The joint at the root of a toy insect's leg sits on a brick's flat face, over a stud 4.8 mm across and 1.7 mm high, and turns on it by hand. It also carries the leg's lever, pivoted 4.0 mm above that face: a flat hub 4.2 mm across and 1.65 mm thick, two coaxial pips 1.6 mm across that measure 1.98 mm over their ends, and a 1.6 mm rod. The lever swings 90° each way from the stud's axis. Both movements must hold 1.6 mN m by friction while the toy shakes, and the lever, once pushed in from outside, stays in. The next joint is 9.6 mm away. Make 350,000 a year, with fits to 0.01 mm.

Two frictions have to come out of one small moulding, so I use ABS, whose walls can act as springs.

**On the stud:** the socket is 4.85 mm, clear of the stud. Three ribs reach in to a 4.75 mm circle and alone bear on it, so the base turns smoothly but grips. The 6.6 mm outside leaves a wall of about 0.88 mm.

**On the lever:** a 1.8 mm slot splits the dome into two cheeks. Grooves 0.06 mm deep end in round bearings for the pips. Their floors are 1.92 mm apart, so pips of 1.98 mm keep the cheeks spread by 0.06 mm, and that gives the friction. Going in, each cheek yields 0.09 mm; 8° ramps at the top lead the pips.

The slot's ends lie 0.8 mm below the pivot, where the rod stops at 90°. The grooves run down into the socket, so the mould's core can form them. A 2.8 mm window under the hub avoids a feather edge where slot and socket meet.

The part in FreeCAD (millimetres):

```python
"""Lever base."""

import math

import FreeCAD as App
import Part
from FreeCAD import Vector

STUD_D = 4.8
CLUTCH = 0.05  # a socket is this much tighter than its stud, which asks for moulds that hold 0.01
SOCKET_DEPTH = 1.8
ROOF = 1.2  # the window under the hub is cut this far above the socket
LEAD_IN = 0.3  # chamfer of sockets and seats
EDGE = 0.1
BASE_D = 6.6
SKIRT_H = 1.3
DOME_H = 6.1
DOME_SHOULDER = (2.7, 4.4)  # radius and height where the flank turns into the crown
PIVOT_Z = 4
SLOT_W = 1.8
SLOT_CORNER = 0.2
SLOT_RAMP = 8  # degrees: above their bearings the cheeks lead the pips in
HUB_D = 4.2
HUB_PLAY = 0.3  # round the hub
HUB_WINDOW = 2.8  # in the slot's floor, so that this ends in no feather edge
PIP_D = 1.6
PIP_PLAY = 0.1
PIP_WAY_DEPTH = 0.06  # a cheek springs back from 0.1, pinch included
BASE_SOCKET = 4.85  # clear of the stud, which only the ribs touch
RIBS = 3
RIB_R = 1
RIB_CLUTCH = CLUTCH  # across the ribs: a base grips its stud as surely as a brick does
ROD_D = 1.6


def ribbed_socket():
    """The room for a stud that is to turn in it: thin ribs, each with a lead-in, bear on the stud"""
    room = Part.makeCylinder(BASE_SOCKET / 2, SOCKET_DEPTH)
    room = room.fuse(Part.makeCone(BASE_SOCKET / 2 + EDGE, BASE_SOCKET / 2, LEAD_IN)).removeSplitter()
    for i in range(RIBS):
        angle = math.radians(90 + i * 360 / RIBS)
        r = (STUD_D - RIB_CLUTCH) / 2 + RIB_R
        x, y = r * math.cos(angle), r * math.sin(angle)
        room = room.cut(Part.makeCone(RIB_R - EDGE, RIB_R, LEAD_IN, Vector(x, y, LEAD_IN)))
        room = room.cut(Part.makeCylinder(RIB_R, SOCKET_DEPTH, Vector(x, y, 2 * LEAD_IN)))
    return room.removeSplitter()


def pip_ways():
    """A groove up the inside of each cheek, whose round end is the bearing of a pip, and the window under the hub"""
    r = (PIP_D + PIP_PLAY) / 2
    x = SLOT_W / 2 + PIP_WAY_DEPTH
    sides = Part.makePolygon([Vector(-x, -r, PIVOT_Z), Vector(-x, -r, 0), Vector(-x, r, 0), Vector(-x, r, PIVOT_Z)])
    bearing = Part.Arc(Vector(-x, r, PIVOT_Z), Vector(-x, 0, PIVOT_Z + r), Vector(-x, -r, PIVOT_Z))
    ways = Part.Face(Part.Wire(sides.Edges + [bearing.toShape()])).extrude(Vector(2 * x, 0, 0))
    window = Part.makeBox(SLOT_W, HUB_WINDOW, SOCKET_DEPTH + ROOF, Vector(-SLOT_W / 2, -HUB_WINDOW / 2, 0))
    return ways.fuse(window).removeSplitter()


def lever_slot():
    """The slot across the dome: its ends stop the rod, and its round floor cradles the hub."""
    x = SLOT_W / 2
    r = (HUB_D + HUB_PLAY) / 2
    floor = PIVOT_Z - ROD_D / 2
    top = floor + DOME_H
    y = math.sqrt(r**2 - (ROD_D / 2) ** 2)  # where the cradle meets the floor
    outline = Part.makePolygon([
        Vector(-x, y, floor),
        Vector(-x, BASE_D, floor),
        Vector(-x, BASE_D, top),
        Vector(-x, -BASE_D, top),
        Vector(-x, -BASE_D, floor),
        Vector(-x, -y, floor),
    ])
    cradle = Part.Arc(Vector(-x, -y, floor), Vector(-x, 0, PIVOT_Z - r), Vector(-x, y, floor))
    slot = Part.Face(Part.Wire(outline.Edges + [cradle.toShape()])).extrude(Vector(SLOT_W, 0, 0))
    slot = slot.makeFillet(
        SLOT_CORNER,
        [e for e in slot.Edges if abs(e.CenterOfMass.x) > SLOT_W / 4 and e.CenterOfMass.z < PIVOT_Z],
    )

    z = PIVOT_Z + PIP_D / 2 + 2 * PIP_PLAY
    height = DOME_H - PIVOT_Z
    wide = x + height * math.tan(math.radians(SLOT_RAMP))
    ramp = Part.Face(Part.makePolygon([
        Vector(-x, -BASE_D, z),
        Vector(x, -BASE_D, z),
        Vector(wide, -BASE_D, z + height),
        Vector(-wide, -BASE_D, z + height),
        Vector(-x, -BASE_D, z),
    ])).extrude(Vector(0, 2 * BASE_D, 0))
    return slot.fuse(ramp).removeSplitter()


def tangent_arc(start, end, tangent):
    """The arc that leaves start along a unit tangent, and its unit tangent at end"""
    chord = end - start
    length = chord.Length
    chord.normalize()
    cosine = tangent.dot(chord)
    middle = start + (tangent + chord) * (length / 2 / (1 + cosine))
    return Part.Arc(start, middle, end).toShape(), chord * (2 * cosine) - tangent


apex = Vector(0, 0, DOME_H)
skirt_top = Vector(BASE_D / 2, 0, SKIRT_H)
shoulder = Vector(DOME_SHOULDER[0], 0, DOME_SHOULDER[1])
skirt = Part.makePolygon([apex, Vector(0, 0, 0), Vector(BASE_D / 2, 0, 0), skirt_top])
flank, tangent = tangent_arc(skirt_top, shoulder, Vector(0, 0, 1))
crown, tangent = tangent_arc(shoulder, apex, tangent)
profile = Part.Face(Part.Wire(skirt.Edges + [flank, crown]))

base = profile.revolve(Vector(0, 0, 0), Vector(0, 0, 1), 360)
base = base.cut(ribbed_socket()).removeSplitter()
base = base.cut(lever_slot()).removeSplitter()
base = base.cut(pip_ways()).removeSplitter()

result = base
Part.show(result)
```
